The bed carries the table axis of a benchtop milling machine and ties its side plates together. 300 a year. Datum: centreline, middle of the side screw rows; y forward, z up; mm.

- Side plates at x ±157: M5 at y ±35.5, ±106.5; 6 mm dowels at y -71, 140; all z 0.
- Two size 15 rails, 340 long, x ±58, seats at z 10; M4 at y ±30, ±90, ±150.
- Ball screw axis x 0, z 17. Bearing blocks 50 wide, feet at z -6: y -134.3 to -116 and 138 to 148; M5 from below at x ±19.
- Motor plate at y -170: M5 x ±50, dowels x ±66, z 0.
- Limit switches at x -33, y -105 and 115, on a floor at z -4; M3 at x -36.5 and -29.5, y -114 and 124; leads pass below.
- Cover pillars, M4, at (±100, 153). Earth screws, M4, at (126, -69) and (126, 123). Cable hole at (104, -84).
- Electrics fill the rear corners: an inverter beyond x -78.5, behind y -114, its upright corners rounded to 1.5; plugs beyond x 82.5, behind y -120.5.
- Screw thrust 1,350 N peak.

Rails and screw must run parallel, so one 6061-T6 plate carries both. It is milled from 25 mm stock to 22 mm, with rail seats, channel and block pockets cut in one set-up, then anodised.

The rail seats lie 1 mm below the top, which leaves a shoulder to push each rail against. The channel is 82 mm wide and 15 mm deep and leaves a 7 mm floor. Two pockets, 2 mm deep, take the blocks' feet with 0.05 mm of play across the screw and 0.15 mm along it, so the pocket wall takes the thrust if a block slips. Their corners have ears for the cutter. Under the blocks 5 mm of floor remains for the screws to clamp.

The side screws enter the edge at mid-thickness, with 13 mm of thread engaged. Behind y -112 the plate narrows to 150 mm, which clears the electrics, by 0.5 mm where the corner's 9.5 mm radius passes the inverter, and still carries the motor plate's dowels at ±66.

The part in CadQuery (millimetres):

```python
"""Bed. The origin here is the machine's: the brief's datum lies at y -11, z 88."""

import math
import cadquery as cq

BOTH = (-1, 1)
PITCH = {4: 0.7, 5: 0.8}
CLEARANCE = {4: 4.5, 5: 5.5}
COUNTERBORE = {4: 8}
LEAD_IN = 0.5


def grid(xs, ys):
    return [(x, y) for x in xs for y in ys]


def pair(half, middle=0):
    return (middle - half, middle + half)


SIDE_IN = 157
BED_Y, BED_LENGTH, BED_MID, BED_T, BED_SCREW_PITCH = -11, 340, 88, 22, 71
BED_REAR, BED_FRONT = pair(BED_LENGTH / 2, BED_Y)
BED_BOTTOM, BED_TOP = pair(BED_T / 2, BED_MID)
SHOULDER = 1  # each rail is pushed against a shoulder of this height
DOWEL_D = 6
DOWEL_L = 16
DOWEL_FIT = 0.02  # dowel-pin reamers are so much under and over size
REGISTER, REGISTER_PLAY, REGISTER_EAR = 2, 0.05, 6  # the pockets that locate the blocks: depth, play across the screw, width of the ears
SEAT_PLAY = 0.15  # along a bearing block in its pocket
BED_TAIL_HALF, BED_TAIL_Y = 75, -123  # the bed's rear corners are cut away for the inverter and the plugs
TRAVEL, OVERRUN = 200, 2  # from limit switch to limit switch, and on from each to its buffer
STROKE = TRAVEL + 2 * OVERRUN
CENTRE_HEIGHT, CHANNEL_HALF = 21, 41
BLOCK_HALF = 25
BLOCK_SCREW_X = 19
FIXED_AT, FIXED_L, FLOAT_AT, FLOAT_L = 47.5, 18.5, 320, 10
CAP_NIP = 0.2
BUFFER_H = 5
BUFFER_SUNK = 2
HOUSING_L = 32
BUFFER_AT = FIXED_AT + FIXED_L - BUFFER_SUNK
NUT_HOME = BUFFER_AT + BUFFER_H
FLAG_X = 33
FLAG_W = 20
RAIL_W = 15
RAIL_PITCH = 60
TALL_RAIL_H = 15
TALL_GUIDE_H = 28
RAIL_SINK = 5.3
Y_MOTOR_PLATE_T = 12
Y_RAIL_X = 58
Y_SEAT = BED_TOP - SHOULDER
Y_SADDLE_Z = Y_SEAT + TALL_GUIDE_H
Y_DRIVE = BED_REAR - Y_MOTOR_PLATE_T  # distances along the drive count from this y
Y_FLOOR = Y_SADDLE_Z - 2 * CENTRE_HEIGHT
PILLAR_X = 100
PILLAR_Y = 142
EARTH_TAG_T = 1
LOCK_WASHER_T = 0.5
BED_EARTH, BED_TAGS = (126, -80), (-60, -100, 90)  # the screw's place, and the angle of each ring terminal under it
FRONT_EARTH, FRONT_TAGS = (126, 112), (108, 72)  # likewise
LIMIT_LEADS = (104, -95)

# Workplanes on the bed's faces, each with its normal outward
TOP = cq.Workplane("XY", origin=(0, 0, BED_TOP))
SEAT = cq.Workplane("XY", origin=(0, 0, Y_SEAT))
FLOOR = cq.Workplane("XY", origin=(0, 0, Y_FLOOR))
REAR = cq.Workplane("XZ", origin=(0, BED_REAR, BED_MID))
FLANKS = [cq.Workplane(cq.Plane((s * SIDE_IN, 0, BED_MID), (0, 1, 0), (s, 0, 0))) for s in BOTH]
UNDERSIDE = cq.Workplane(cq.Plane((0, PILLAR_Y, BED_BOTTOM), (1, 0, 0), (0, 0, -1)))


def rail_holes(length):
    count = int((length - 2 * RAIL_W) // RAIL_PITCH) + 1
    return [(k - (count - 1) / 2) * RAIL_PITCH for k in range(count)]


def tap(body, face, points, m, length, grip):
    """Blind tapped holes, 1.5 pitches past the tip."""
    depth = math.ceil(2 * (length - grip + 1.5 * PITCH[m])) / 2
    return body.copyWorkplane(face).pushPoints(points).cboreHole(m - PITCH[m], m, depth, depth + 2 * PITCH[m])


def earth_hole(body, point, turns):
    """For a screw over a toothed washer and one ring terminal for each turn."""
    return tap(body, TOP, [point], 4, 8 if len(turns) < 3 else 10, LOCK_WASHER_T + len(turns) * EARTH_TAG_T)


def dowel_holes(body, face, points, d=DOWEL_D, length=DOWEL_L):
    """Blind holes, reamed for a press fit, that end in the drill's point."""
    depth = length / 2 + 2
    r = (d - DOWEL_FIT) / 2
    cutter = (
        cq.Workplane("XZ")
        .polyline([(0, -depth - 0.3 * d), (r, -depth), (r, -LEAD_IN), (r + LEAD_IN, 0), (0, 0)])
        .close()
        .revolve(360, (0, 0), (0, 1))
        .val()
    )
    for x, y in points:
        place = face.plane.location * cq.Location(cq.Vector(x, y, 0))
        body = body.cut(cq.Workplane(obj=cutter.moved(place)))
    return body


def register(body, half, start, length):
    """The pocket that a bearing block's foot fits, with ears in its corners for the cutter."""
    y, wide, long = Y_DRIVE + start + length / 2, 2 * half + REGISTER_PLAY, length + SEAT_PLAY
    return (
        body.copyWorkplane(FLOOR)
        .pushPoints([(0, y)])
        .rect(wide, long)
        .cutBlind(-REGISTER)
        .copyWorkplane(FLOOR)
        .pushPoints(grid(pair((wide - REGISTER_EAR) / 2), [y]))
        .slot2D(long + REGISTER_EAR, REGISTER_EAR, 90)
        .cutBlind(-REGISTER)
    )


half = [(BED_TAIL_HALF, BED_REAR), (BED_TAIL_HALF, BED_TAIL_Y), (SIDE_IN, BED_TAIL_Y), (SIDE_IN, BED_FRONT)]
bed = (
    cq.Workplane("XY", origin=(0, 0, BED_BOTTOM))
    .polyline(half + [(-x, y) for x, y in reversed(half)])
    .close()
    .extrude(BED_T)
    .edges("|Z")
    .edges(
        cq.selectors.BoxSelector(
            (-BED_TAIL_HALF - 1, BED_TAIL_Y - 1, BED_BOTTOM), (BED_TAIL_HALF + 1, BED_TAIL_Y + 1, BED_TOP)
        )
    )
    .fillet(9.5)
)

# Rail seats and the drive's channel
bed = (
    bed.copyWorkplane(TOP)
    .pushPoints([(0, BED_Y)])
    .rect(2 * Y_RAIL_X + RAIL_W, BED_LENGTH)
    .cutBlind(-SHOULDER)
    .copyWorkplane(TOP)
    .pushPoints([(0, BED_Y)])
    .rect(2 * CHANNEL_HALF, BED_LENGTH)
    .cutBlind(Y_FLOOR - BED_TOP)
)

# Tapped holes and dowel holes
for flank in FLANKS:
    bed = tap(bed, flank, [(BED_Y + (k - 1.5) * BED_SCREW_PITCH, 0) for k in range(4)], 5, 25, 12)
    bed = dowel_holes(bed, flank, [(y, 0) for y in (-82, 129)])
rail_points = grid(pair(Y_RAIL_X), [BED_Y + y for y in rail_holes(BED_LENGTH)])
bed = tap(bed, SEAT, rail_points, 4, 16, TALL_RAIL_H - RAIL_SINK)
bed = tap(bed, REAR, grid(pair(50), [0]), 5, 25, Y_MOTOR_PLATE_T)
bed = dowel_holes(bed, REAR, grid(pair(66), [0]))
bed = earth_hole(bed, BED_EARTH, BED_TAGS)
bed = earth_hole(bed, FRONT_EARTH, FRONT_TAGS)

# In the floor of the channel: pockets and holes for both bearing blocks, both limit switches and their leads
bed = register(bed, BLOCK_HALF, FIXED_AT + CAP_NIP, FIXED_L - CAP_NIP)
bed = register(bed, BLOCK_HALF, FLOAT_AT, FLOAT_L)
block_ys = [Y_DRIVE + FIXED_AT + FIXED_L / 2, Y_DRIVE + FLOAT_AT + FLOAT_L / 2]
bed = bed.copyWorkplane(FLOOR).pushPoints(grid(pair(BLOCK_SCREW_X), block_ys)).hole(CLEARANCE[5])
for s in BOTH:
    switch_y = Y_DRIVE + NUT_HOME + (HOUSING_L + STROKE + s * (TRAVEL + FLAG_W)) / 2
    bed = (
        bed.copyWorkplane(FLOOR)
        .pushPoints(grid(pair(3.5, -FLAG_X), [switch_y + s * 9]))
        .hole(3)
        .copyWorkplane(FLOOR)
        .pushPoints([(-FLAG_X, switch_y + s * 20)])
        .hole(7)
    )

# Pillar screws, sunk from below, and the limit switches' leads
bed = (
    bed.copyWorkplane(UNDERSIDE)
    .pushPoints(grid(pair(PILLAR_X), [0]))
    .cboreHole(CLEARANCE[4], COUNTERBORE[4], 5)
    .copyWorkplane(TOP)
    .pushPoints([LIMIT_LEADS])
    .hole(10)
)

result = bed
```
